- Purpose: keep the thin-walled box of a machine column square, part way up a long stretch without other cross plates.
- Datum: the column's front face; the part lies level, 1,400 mm above the floor.
- Side plates: inner faces 435 mm apart.
- Front skin: inner face at 10 mm.
- Rear skin: it leans forward as it rises. Its inner face is at 579 mm, measured 1,410 mm above the floor.
- A bundle of cables and hoses rises through it, centred between the side plates and 250 mm behind the datum. It needs 200 mm clear across.
- The column shakes with cutting and with hard starts and stops.
- 24 a year, two per machine.

A full plate would keep the box square best: it works in shear, its middle as much as its edge, and a window makes it many times softer. But the cables must pass, and deep rims are enough: they bend edgewise, and are still much stiffer than the thin walls, which bend flatwise. So this is a frame: 435 x 569 mm, of 10 mm S355, with a window of 260 x 400 mm.

The window leaves rims of 87 mm at the sides, 90 at the front and 79 at the rear. It clears the 200 mm bundle by 30 mm at each side and saves about 8 kg. Corner radii of 60 mm keep the rim free of sharp notches, which matters in a part that is racked at every start.

The rear edge is cut square, to the skin's place at the plate's upper face. The lean opens a gap of under 2 mm below, small enough for a weld to bridge. Outline and window come off the laser in one go.

The model, in CadQuery:

```python
"""Column bulkhead."""

import math
import cadquery as cq

COLUMN_X = (1268, 1733)
SIDE_T = 15
SKIN_T = 10
WAIST_Z = 1695
HEEL_Y = 755
KNEE_Z = 450
WAIST_Y = 540
BULKHEAD_Z, CABLE_HOLE_D, CABLE_HOLE_Y = 1400, 200, 250


def size(span):
    return span[1] - span[0]


def rear_at(z):
    """Where the column's rear face stands at the height z."""
    return WAIST_Y + (HEEL_Y - WAIST_Y) * (WAIST_Z - z) / (WAIST_Z - KNEE_Z)


def make_column_bulkhead():
    half = size(COLUMN_X) / 2 - SIDE_T
    rear = math.floor(rear_at(BULKHEAD_Z + SKIN_T)) - SKIN_T
    window = (
        cq.Workplane("XY", origin=(0, CABLE_HOLE_Y + 50, 0))
        .box(CABLE_HOLE_D + 60, 400, 2 * SKIN_T)
        .edges("|Z")
        .fillet(60)
    )
    return (
        cq.Workplane("XY", origin=(0, SKIN_T, 0))
        .box(2 * half, rear - SKIN_T, SKIN_T, centered=(True, False, True))
        .cut(window)
    )


result = make_column_bulkhead()
```
